One side of a welding robot's forearm carries a belt that needs a removable, splash-proof cover. In x, z from the forearm's datum, the rim is the tangent line round (325, 2, r 17.8), (352, 42, r 57.8), (785, 0, r 55.8), (480, −125, r 247.8) and (345, 85, r 37.8), with a hollow bend of r 202.2 about (478, −192) after the second. M4 threads lie at (315, 90), (314, 25), (384, −1), (430, 116), (557, 103), (667, 78), (735, 63), (503, 16), (619, −11), (740, −41) and (836.5, 0). A gasket takes 1.2 mm. The belt runs between pulleys at (450, 78) and (785, 0); round the second it is 88.2 mm across. A shaft end stands 18 mm above the rim. The arm enters 300 mm openings, so the cover may stand out 40 mm at most. Make 400 a year.

The cover is a long, shallow shell with a curved rim, likely to be knocked against fixtures. Sand-cast A356 gives the shape without a press tool, and 4 mm walls stand knocks better than thin sheet or plastic would near spatter.

It stands 24 mm above the rim. Less the wall, that leaves 2 mm over the highest shaft end. The outer edge is rounded to 12 mm so that it slides past the work.

Eleven bosses take the screws, with heads sunk to 12 mm above the rim. Straight bosses would tear the sand, so they have the walls' 1.2°, from 13 mm across at the joint to 13.8 mm at the roof. The screw at the nose matters most: without it the gasket would be unsupported round the pulley's end. As cast, its boss would clear the belt by only 0.9 mm at the joint, and by less toward the roof, so it is milled back to a 92 mm circle, which leaves (92 − 88.2)/2 = 1.9 mm. That screw sits so near the tip that its head lies in a notch open to the front. The joint face is milled flat.

CAD program (build123d, mm):

```python
"""Far forearm cover. x and z count from the forearm's datum, y from its middle plane: the rim is at y = 106, and the cover stands out toward +y."""

from functools import cache
from math import acos, atan2, cos, hypot, pi, radians, sin, tan
from typing import NamedTuple
from build123d import *

FOREARM_LENGTH = 785  # along x, from the forearm's datum to the second pulley's axis
X, Y, Z = Vector(1, 0, 0), Vector(0, 1, 0), Vector(0, 0, 1)
DRAFT = 1.2  # on the cast walls and the screw bosses
LEAD = 0.5  # chamfer on spigots, bores and shaft ends
GASKET_GAP = 1.2
COVER_STOCK = 2 + GASKET_GAP  # left on the joint face of a cast cover
PITCH = {3: 0.5, 4: 0.7, 5: 0.8, 6: 1, 8: 1.25, 10: 1.5, 12: 1.75, 14: 2, 16: 1.5, 20: 1.5, 24: 1.5}
TAP_DRILL = {3: 2.5, 4: 3.3, 5: 4.2, 6: 5, 8: 6.8, 10: 8.5, 12: 10.2, 14: 12, 16: 14.5, 20: 18.5, 24: 22.5}
CLEAR = {3: 3.4, 4: 4.5, 5: 5.5, 6: 6.6, 8: 9, 10: 11, 12: 13.5, 14: 15.5, 16: 18}


def polar(r, angle, x=0, y=0):
    return x + r * cos(radians(angle)), y + r * sin(radians(angle))


def oblong(x0, x1, y0, y1, r):
    """An outline is a list of circles (x, y, r), anticlockwise, joined by their tangents; r under 0 is a hollow bend."""
    return [(x1 - r, y0 + r, r), (x1 - r, y1 - r, r), (x0 + r, y1 - r, r), (x0 + r, y0 + r, r)]


def inset(circles, by):
    return [(x, y, r - by) for x, y, r in circles]


def lean(depth):
    return depth * tan(radians(DRAFT))


COVER_WALL = 4
FORE_OUTLINE = [(325, 2, 20), (352, 42, 60), (478, -192, -200), (FOREARM_LENGTH, 0, 58), (480, -125, 250), (345, 85, 40)]
FORE_HALF = 106
FORE_COVER_DEEP, FORE_JOINT = 24, FORE_HALF + GASKET_GAP
NOSE_SCREW, NOSE_NOTCH = (FOREARM_LENGTH + 51.5, 0), 6  # it holds the cover's nose on the gasket; its head lies in an open notch
NOSE_BELT_ROOM = (92, 16)  # diameter and depth to which that screw's boss is cut back, clear of the belt
FORE_SCREWS = [(315, 90), (314, 25), (384, -1), (430, 116), (557, 103), (667, 78), (735, 63), (503, 16), (619, -11), (740, -41), NOSE_SCREW]


def across(way):
    """The two axes in which spots are given on a face that looks along way."""
    return (Y, Z) if way.X else (X, Z) if way.Y else (X, Y)


def spot(way, level, at=(0, 0)):
    u, v = across(way)
    return u * at[0] + v * at[1] + Vector(abs(way.X), abs(way.Y), abs(way.Z)) * level


def looking(way, level=0, at=(0, 0)):
    return Location(Plane(spot(way, level, at), across(way)[0], way))


def shifted(spots, x, y):
    return [(a + x, b + y) for a, b in spots]


def tangents(circles):
    """For each circle: where the outline comes on, its middle, and where it goes off."""
    turns = [atan2(y1 - y0, x1 - x0) - acos((r0 - r1) / hypot(x1 - x0, y1 - y0)) for (x0, y0, r0), (x1, y1, r1) in zip(circles, circles[1:] + circles[:1])]
    arcs = []
    for (x, y, r), on, off in zip(circles, turns[-1:] + turns, turns):
        sweep = (off - on) % (2 * pi) - (2 * pi if r < 0 else 0)
        arcs.append([(x + r * cos(a), y + r * sin(a)) for a in (on, on + sweep / 2, off)])
    return arcs


def outline(circles):
    if len(circles) == 1:
        return Face(Wire.make_circle(circles[0][2])).translate(circles[0][:2])
    arcs = tangents(circles)
    return Face(Wire([e for arc, after in zip(arcs, arcs[1:] + arcs[:1]) for e in (Edge.make_three_point_arc(*arc), Edge.make_line(arc[2], after[0]))]))


def polygon(points):
    return Face(Wire.make_polygon(points))


def prism(sketch, way, start, end):
    """The sketch, drawn in the axes across way, from one level to another."""
    sketch = outline(sketch) if isinstance(sketch, list) else sketch
    return Solid.extrude(Plane(spot(way, start), across(way)[0], across(way)[0].cross(across(way)[1])) * sketch, spot(way, end - start))


def round_body(points, way=Z, at=(0, 0)):
    """The section (radius, level), turned about the axis through at."""
    return Solid.revolve(polygon([spot(way, level, (at[0] + r, at[1])) for r, level in points]), 360, Axis(spot(way, 0, at), way))


def boss(at, r, start, end, way=Y):
    """A cast boss of radius r at its end, wider by the draft at its start."""
    return round_body([(0, start), (r + lean(abs(end - start)), start), (r, end), (0, end)], way, at)


def tapered(circles, way, start, end, edge=0):
    """The outline at level start, drawn in by the draft up to level end, where its edge is rounded."""
    plane = lambda level: Plane(spot(way, level), across(way)[0], across(way)[0].cross(across(way)[1]))
    body = Solid.make_loft([plane(start) * outline(circles).outer_wire(), plane(end) * outline(inset(circles, lean(abs(end - start)))).outer_wire()], True)
    return body.fillet(edge, body.faces().sort_by(Axis((0, 0, 0), spot(way, end - start)))[-1].edges()) if edge else body


def crowned(body, crown, edge):
    """The body cut back to a crown, with the new edge rounded."""
    cut = (body & crown).solid()
    top = [f for f in cut.faces() if f.normal_at().Y < -0.5]
    rim = [e for f in top for e in f.edges() if sum(e.is_same(o) for g in top for o in g.edges()) == 1]
    return cut.fillet(edge, rim) if edge else cut


class Seat(NamedTuple):
    """A round face or bore, cut from level down to depth; over: metal that stands above level; cored: the hole that is there before."""
    name: str
    way: Vector
    level: float
    at: tuple
    d: float
    depth: float = 0
    over: float = 0
    cored: float = 0
    fit: bool = False

    def cutters(self):
        r, hole = self.d / 2, 0 if self.depth else self.cored / 2
        mouth = [(r, -LEAD), (r + LEAD, 0), (r + LEAD, 0.5)] if self.fit else [(r, self.over + 0.5)]
        return [looking(self.way, self.level, self.at) * round_body([(hole, -self.depth), (r, -self.depth), *mouth, (hole, mouth[-1][1])])]


class Flat(NamedTuple):
    """A flat over (x0, x1, y0, y1): a pocket with corners of radius r, or with r = 0 an open face."""
    name: str
    way: Vector
    level: float
    box: tuple
    over: float
    r: float = 0

    def cutters(self):
        x0, x1, y0, y1 = self.box
        sketch = outline(oblong(*self.box, self.r)) if self.r else polygon([(x0, y0), (x1, y0), (x1, y1), (x0, y1)])
        return [prism(sketch, self.way, self.level, self.level + (self.over + 0.5) * sum(self.way))]


class Holes(NamedTuple):
    """Holes from level down to depth. kind: drill, flat (a counterbore), tap or ream; fine: the pitch of a fine thread."""
    name: str
    way: Vector
    level: float
    spots: list
    d: float
    depth: float
    kind: str = "drill"
    over: float = 0
    fine: float = 0

    @property
    def pitch(self):
        return self.fine or PITCH.get(self.d, 0)

    @property
    def drill(self):
        """Diameter and depth of the drilled hole."""
        return {"tap": (self.d - self.fine if self.fine else TAP_DRILL.get(self.d), self.depth + 2 * self.pitch), "ream": (round(self.d - (0.2 if self.d < 13 else 0.5), 1), self.depth + 1)}.get(self.kind, (self.d, self.depth))

    def places(self, lift=0):
        return [looking(self.way, self.level + lift * sum(self.way), at) for at in self.spots]

    def cutters(self):
        d, deep = self.drill
        line = [(0, self.over + 0.5), (self.d / 2, self.over + 0.5), (self.d / 2, -self.depth)]
        line += [(d / 2, -self.depth), (d / 2, -deep)] * (deep > self.depth) + [(0, -deep - 0.3 * d * (self.kind != "flat"))]
        return [place * round_body(line) for place in self.places()]

    def threads(self):
        return [{"male": False, "d": self.d, "pitch": self.pitch, "from": list(p.position), "to": list(p.position - self.way * self.depth)} for p in self.places()]


class Slots(NamedTuple):
    """Slots d wide through the spots, long between their end centres along the first axis, or upright along the second."""
    name: str
    way: Vector
    level: float
    spots: list
    d: float
    long: float
    depth: float
    upright: bool = False

    def cutters(self):
        out, (du, dv) = sum(self.way), polar(self.long / 2, 90 * self.upright)
        return [prism([(u - du, v - dv, self.d / 2), (u + du, v + dv, self.d / 2)], self.way, self.level + out, self.level - out * self.depth) for u, v in self.spots]


def machine(cuts):
    """Takes the features off the piece that is being built."""
    for cut in cuts.values() if isinstance(cuts, dict) else cuts:
        add(cut.cutters(), mode=Mode.SUBTRACT)


def named(*cuts):
    return {cut.name: cut for cut in cuts}


def cover_core(shape, way, joint, top, edge, screws, boss_r=7, crown=None):
    """The room under a cast cover, less the screw bosses, with its print beyond the joint face."""
    out = 1 if top > joint else -1
    with BuildPart() as core:
        if crown:
            add(crowned(tapered(inset(shape, COVER_WALL), way, joint - 2 * out, top), crown, edge - COVER_WALL))
        else:
            add(tapered(inset(shape, COVER_WALL), way, joint - 2 * out, top - out * COVER_WALL, edge - COVER_WALL))
        add([boss(at, boss_r - lean(3), top, joint - 3 * out, way) for at in screws], mode=Mode.SUBTRACT)  # boss_r at the joint
        add(tapered(inset(shape, COVER_WALL - 0.4), way, joint - 2 * out, joint - 22 * out))
    return core.part


WRIST_CENTRE = (FOREARM_LENGTH, 0)
FORE_SIDE = inset(FORE_OUTLINE, lean(FORE_HALF))


@cache
def forearm_cover_skin(side):
    return tapered(FORE_SIDE, Y, side * (FORE_JOINT - COVER_STOCK), side * (FORE_HALF + FORE_COVER_DEEP), 12)


@cache
def forearm_cover_core(side):
    return cover_core(FORE_SIDE, Y, side * FORE_HALF, side * (FORE_HALF + FORE_COVER_DEEP), 12, FORE_SCREWS, 6.5)


def forearm_cover_cuts(side):
    heads = Holes("screw heads", Y * side, side * (FORE_HALF + FORE_COVER_DEEP), FORE_SCREWS, 8, FORE_COVER_DEEP - 12, "flat")
    return named(
        Flat("joint face", Y * -side, side * FORE_JOINT, (300, 848, -62, 128), COVER_STOCK),
        Seat("belt room", Y * -side, side * FORE_JOINT, WRIST_CENTRE, *NOSE_BELT_ROOM, cored=88),
        heads,
        Slots("nose notch", heads.way, heads.level, shifted([NOSE_SCREW], NOSE_NOTCH / 2, 0), heads.d, NOSE_NOTCH, heads.depth),
        Holes("screws", Y * -side, side * FORE_JOINT, FORE_SCREWS, CLEAR[4], 11.5),
    )


def make_near_forearm_cover():
    with BuildPart() as cover:
        add(forearm_cover_skin(-1))
        add(forearm_cover_core(-1), mode=Mode.SUBTRACT)
        machine(forearm_cover_cuts(-1))
    return cover.part


with BuildPart() as cover:
    add(mirror(make_near_forearm_cover(), Plane.XZ, mode=Mode.PRIVATE))

result = cover.part
```
